We need the walking surface under an exoskeleton's foot plates. Left and right plates are mirror images. The right one, seen from above, with X forward and Y toward the other foot, has these corners (X, Y, radius):

(−73, 44, 30), (−35, 40, 8), (−35, −8, 5), (42, −8, 8), (72, 15, 60), (150, 4, 150), (222, 24, 50), (222, 108, 50), (140, 128, 250), (−73, 138, 44).

Three sunk screw heads, 11.2 mm across, lie flush in its underside at (−10, 11), (10, 11) and (0, 0), and an M8 adjusting screw at (−22, 3). All must stay in reach of a key. Four force sensors, 18 mm across and 0.4 mm thick, are glued to the underside and must feel the step.

Clinic floors, wet at times; up to 1200 N on the ball of the foot. 120 pieces a year.

Grip on a wet floor and a surface that lets the sensors feel the load both point to rubber. A sheet 2 mm thick is enough: the 0.4 mm sensors press into it, and it adds little height under the foot.

The piece is flat, so it is cut by laser from sheet, and 120 a year need no punching die. It follows the plate's edge exactly, so that no bare metal meets the floor and no lip can peel.

A plain sheet misses the need for grip in the wet: under the ball of the foot it is some 120 mm wide, and water has no way out from beneath it, so the wearer can slip. The tread is therefore of soling rubber with grooves across the floor's side, 1 mm deep, 2 mm wide and 10 mm from middle to middle, that run out at both edges. From the 8 mm of rubber between two grooves, water has at most 4 mm to go, where under a plain sheet it has up to 60. The 1 mm left above the grooves still takes the sensors. The laser engraves the grooves before it cuts the outline. A grooved tread can't be turned over, so 60 right treads and 60 mirrored left ones are cut a year.

Three holes of 11.4 mm let the foot screws and their key pass, and one of 9 mm gives access to the M8 screw. The foot plate can therefore come off without peeling the rubber, which is glued on over the sensors.

The model, in CadQuery, shows the right tread, with its floor side at Z = 0:

```python
"""Tread, right. The left one is its mirror image."""

import cadquery as cq

FOOT_SCREWS = [(-10, -11), (10, -11), (0, 0)]
PLUNGER_AT = (-22, -3)
TREAD_T = 2
DRAIN_W, DRAIN_DEPTH, DRAIN_L, DRAINS = 2, 1, 300, range(-60, 211, 10)  # grooves across the floor's side, each by its X; longer than the tread is wide
SOLE = [(-73, 44, 30), (-35, 40, 8), (-35, -8, 5), (42, -8, 8), (72, 15, 60), (150, 4, 150), (222, 24, 50), (222, 108, 50), (140, 128, 250), (-73, 138, 44)]


def outline(corners):
    """A polygon; a third number rounds that corner."""
    sketch = cq.Sketch().polygon([c[:2] for c in corners + corners[:1]])
    for x, y, r in (c for c in corners if len(c) > 2):
        sketch = sketch.reset().vertices(cq.selectors.NearestToPointSelector((x, y, 0))).fillet(r)
    return sketch.reset()


drains = (
    cq.Workplane("XY")
    .pushPoints([(x, 0) for x in DRAINS])  # water runs out at both edges
    .rect(DRAIN_W, DRAIN_L)
    .extrude(DRAIN_DEPTH)
)

tread = (
    cq.Workplane("XY")
    .placeSketch(outline(SOLE))
    .extrude(TREAD_T)
    .faces(">Z")
    .workplane(origin=(0, 0, 0))
    .pushPoints([(x, -z) for x, z in FOOT_SCREWS])
    .hole(11.4)  # screws and keys pass it
    .faces(">Z")
    .workplane(origin=(0, 0, 0))
    .pushPoints([(PLUNGER_AT[0], -PLUNGER_AT[1])])
    .hole(9)
    .cut(drains)
)

result = tread
```
